A parachute door, 0.6 kg, must fly open to 100 degrees as soon as its bolt lets go. The spring for it works between a fuselage frame and the door.

Datum is a 3.5 mm hole in the frame's upright sheet. The door's bracket has a second hole of 3.5 mm, 110 mm above it and 48 mm behind it. The door's hinge runs fore and aft, 77 mm to the right of the datum and 65 mm above it. The door's centre of gravity is 115 mm from the hinge. To the left there is 120 mm of free width. A packed parachute begins 67 mm behind the frame, and the spring must not snag it.

It stays loaded for weeks between flights, in damp air down to −30 °C. 1,500 a year.

The door's weight asks 0.7 N m at the hinge. As it opens to 100 degrees, the two holes move from 110 to about 189 mm apart. A compression spring of that stroke would buckle, so I use a torsion spring with two 110 mm legs, whose tips spread by some 57 degrees.

It is wound 60 degrees more open than it sits, so it still just pushes at the end. The wire is 3 mm, in a coil of 28 mm mean diameter with nearly three and a half turns. Shut, it gives about 2.3 N m, or 24 N between the tips. On the 77 mm lever that is 1.8 N m at the hinge.

Only the tips hold the spring, so the far side of the coil, 110 mm from the line between them, takes the most: 2.65 N m. Bending stress there is near 1,090 MPa with curvature, high enough that set over long storage must be tested. The ends turn fore and aft as hooks through the holes. The coil lies flat to the frame, clear of the parachute.

CAD program (CadQuery, mm):

```python
"""Door spring, drawn as it sits with the door shut; unloaded, its legs stand 60 degrees further apart.

x runs to the left, y aft, z up. The datum, the hole in the frame, is at (-40, 1810, 40).
"""

import math
import cadquery as cq

FRAME_2 = 1810
SPRING_Y, SPRING_TIPS, SPRING_LEG, SPRING_COIL, SPRING_WIRE = 1838, ((-40, 40), (-40, 150)), 110, 14, 3
X = cq.Vector(1, 0, 0)
Y = cq.Vector(0, 1, 0)


def sin(degrees):
    return math.sin(math.radians(degrees))


def cos(degrees):
    return math.cos(math.radians(degrees))


def spread(first, last, count):
    return [first + (last - first) * k / (count - 1) for k in range(count)]


SPRING_TURNS, SPRING_PITCH, SPRING_HOOK = 3, 3.6, 5


def spring_path():
    """The door spring's wire: a hook through the frame, a leg, the coil, a leg and a hook through the door's bracket."""
    low, high = (cq.Vector(x, 0, z) for x, z in SPRING_TIPS)
    centre = (low + high) * 0.5 + X * math.sqrt(SPRING_LEG**2 + SPRING_COIL**2 - (high - low).Length ** 2 / 4)
    lean = math.degrees(math.atan2(centre.z - low.z, centre.x - low.x) - math.atan2(SPRING_COIL, SPRING_LEG))
    return low, high, centre, lean


low, high, centre, lean = spring_path()
wound = 360 * SPRING_TURNS + 180 - 2 * lean
rise = SPRING_PITCH * wound / 360
coil = [
    centre + cq.Vector(SPRING_COIL * sin(lean + a), SPRING_Y + rise * a / wound, -SPRING_COIL * cos(lean + a))
    for a in spread(0, wound, 41)
]

# the hook through the frame and its leg
start = low + Y * (FRAME_2 - 8)
corner = low + Y * SPRING_Y
heading = cq.Vector(cos(lean), 0, sin(lean))
bend = corner - Y * SPRING_HOOK, corner + heading * SPRING_HOOK
edges = [
    cq.Edge.makeLine(start, bend[0]),
    cq.Edge.makeTangentArc(bend[0], Y, bend[1]),
    cq.Edge.makeLine(bend[1], coil[0]),
]

# the coil
for p, q in zip(coil, coil[1:]):
    arc = cq.Edge.makeTangentArc(p, heading, q)
    heading = arc.tangentAt(1)
    edges.append(arc)

# the other leg and the hook through the door's bracket
corner = high + Y * (SPRING_Y + rise)
heading = (corner - coil[-1]).normalized()
bend = corner - heading * SPRING_HOOK, corner + Y * SPRING_HOOK
edges += [
    cq.Edge.makeLine(coil[-1], bend[0]),
    cq.Edge.makeTangentArc(bend[0], heading, bend[1]),
    cq.Edge.makeLine(bend[1], corner + Y * 20),
]
wire = cq.Wire.assembleEdges(edges)

spring = (
    cq.Workplane(cq.Plane(origin=start, normal=Y))
    .circle(SPRING_WIRE / 2)
    .sweep(wire, transition="transformed")
)

result = spring
```
